Road wheel for a preschool toy that is pushed across floors and dropped. Each toy has four, so 400,000 a year are needed.

Distances run outward from the body's side wall, along the axle; mm.
- Axle height: 18 above the floor.
- Around it: a wheel arch of 19.8 radius. The next wheel's axle is 38 away.
- It turns with a plug pressed on the axle. The plug's hexagon, 5 across flats tapering to 4.84 at the inner end, lies from 1 to 8.8. Its round head, 6.6 across, lies from 8.8 to 10.3 and keeps the wheel on.
- The plug goes in from outside. Its head must lie below the wheel's outer face.
- The wheel runs against the body wall, with 0.4 of play on each side.
- A 90 N pull along the axle must not free it.

An axle 18 mm up sets the diameter at 36 mm. That leaves 1.8 mm to the arch and 2 mm to the next wheel.

The wheel is ABS, injection moulded and 12 mm wide. Solid, it would be heavy and would sink, so the back is hollow behind a 1.4 mm tread. The mould parts 1.2 mm out from the tread's inner edge, where the edge's rounding ends. The wheel is widest there and rolls on that line, so any flash must be trimmed.

The hub's hexagon hole is 0.08 mm smaller than the plug, so a light press takes up the play, while the hexagon passes the turning. The hub stands 0.6 mm out at the back, so only a small ring rubs on the body. In front, a 9 mm recess sinks the plug's head 2.7 mm below the face. Under 90 N the head bears on about 12.6 mm² of the hub: 7 MPa. A ring groove and three raised sectors dress the face, and the tool forms them without slides.

The part in build123d (millimetres):

```python
"""Wheel."""

from functools import cache
from math import cos, radians, sin, tan
from build123d import *

WALL = 1.6
THIN = 1.4  # wall round the recess for the plug's head
DRAFT = 0.6  # degrees; upright walls lean by it
PLAY = 0.2  # small steps and tapers
OVER = 1  # sets where the hollow's slope ends, outside the groove, and the inner radius of the sectors' cut
WHEEL_R = 18
WHEEL_W = 12
SHOULDER_R, TREAD_EDGE_R = 5, 1.2
TREAD_WALL = 1.4
GROOVE_R, GROOVE_DEPTH = (10.4, 11.4), 0.8
DISH_R, SECTOR_DEPTH, DISH_DEPTH, SECTORS = 9.2, 1.1, 2.6, 3
HUB_BORE_R, HUB_DEPTH = 4.5, 4.2
HUB_R, HUB_PROUD = 4.2, 0.6
PLUG_AF = 5
PRESS = 0.08
LEAD_IN = 0.3
Z = Vector(0, 0, 1)


def slope(degrees):
    return tan(radians(degrees))


def at_z(z):
    return Plane.XY.offset(z)


def outline(plane, *corners):
    """A polygon; a corner is (u, v), or (u, v, radius) if it is rounded."""
    with BuildSketch(plane) as sketch:
        with BuildLine():
            Polyline(*(corner[:2] for corner in corners), close=True)
        make_face()
        for u, v, *radius in corners:
            if radius and radius[0]:
                fillet(sketch.vertices().sort_by_distance((u, v, 0))[0], radius[0])
    return sketch.sketch.face()


def drafted(face, way, length, angle=DRAFT):
    """The face extruded along way, narrowing by the angle."""
    solid = Solid.extrude(face, way * length)
    walls = [f for f in solid.faces() if abs(f.normal_at().dot(way)) < 0.5]
    return solid.draft(walls, Plane(face.center(), z_dir=way), angle) if angle else solid


def hexagon(z, across):
    with BuildSketch(at_z(z)) as sketch:
        RegularPolygon(across / 2, 6, major_radius=False)
    return sketch.sketch.face()


def polar(centre, r, degrees):
    return centre[0] + r * cos(radians(degrees)), centre[1] + r * sin(radians(degrees))


@cache
def make_wheel():
    """About z, with the outer face at the top; z = 0 is the tread's inner edge, 1 mm out from the body's side wall."""
    face, lean = WHEEL_W, WHEEL_W * slope(DRAFT)
    dish, seat, inside = face - DISH_DEPTH, face - HUB_DEPTH, WHEEL_R - TREAD_WALL
    section = outline(
        Plane.XZ, (inside, 0, PLAY / 2), (WHEEL_R, 0, TREAD_EDGE_R), (WHEEL_R - lean, face, SHOULDER_R), (GROOVE_R[1], face, LEAD_IN), (GROOVE_R[1], face - GROOVE_DEPTH),
        (GROOVE_R[0], face - GROOVE_DEPTH), (GROOVE_R[0], face - PLAY, LEAD_IN), (DISH_R, face - PLAY, LEAD_IN), (DISH_R - PLAY / 2, face - SECTOR_DEPTH),
        (HUB_BORE_R, face - SECTOR_DEPTH, LEAD_IN), (HUB_BORE_R - PLAY / 2, seat), (0, seat), (0, -HUB_PROUD),
        (HUB_R - PLAY, -HUB_PROUD), (HUB_R, seat - WALL), (HUB_BORE_R + THIN, seat - WALL), (HUB_BORE_R + THIN + PLAY, dish - WALL + PLAY), (GROOVE_R[0], dish - WALL + PLAY),
        (GROOVE_R[1] + OVER, face - TREAD_WALL), (inside - lean, face - TREAD_WALL, SHOULDER_R - TREAD_WALL))
    with BuildPart() as wheel:
        revolve(section, Axis.Z)
        add(drafted(hexagon(seat, PLUG_AF - PRESS), -Z, seat + HUB_PROUD), mode=Mode.SUBTRACT)
        with BuildSketch(at_z(dish)):
            with PolarLocations(0, SECTORS, start_angle=180 / SECTORS):
                Polygon((0, 0), (2 * DISH_R, 0), polar((0, 0), 2 * DISH_R, 180 / SECTORS), align=None)
            Circle(DISH_R - PLAY, mode=Mode.INTERSECT)
            Circle(OVER, mode=Mode.SUBTRACT)
        extrude(amount=DISH_DEPTH, mode=Mode.SUBTRACT)
    return wheel.part


result = make_wheel()
```
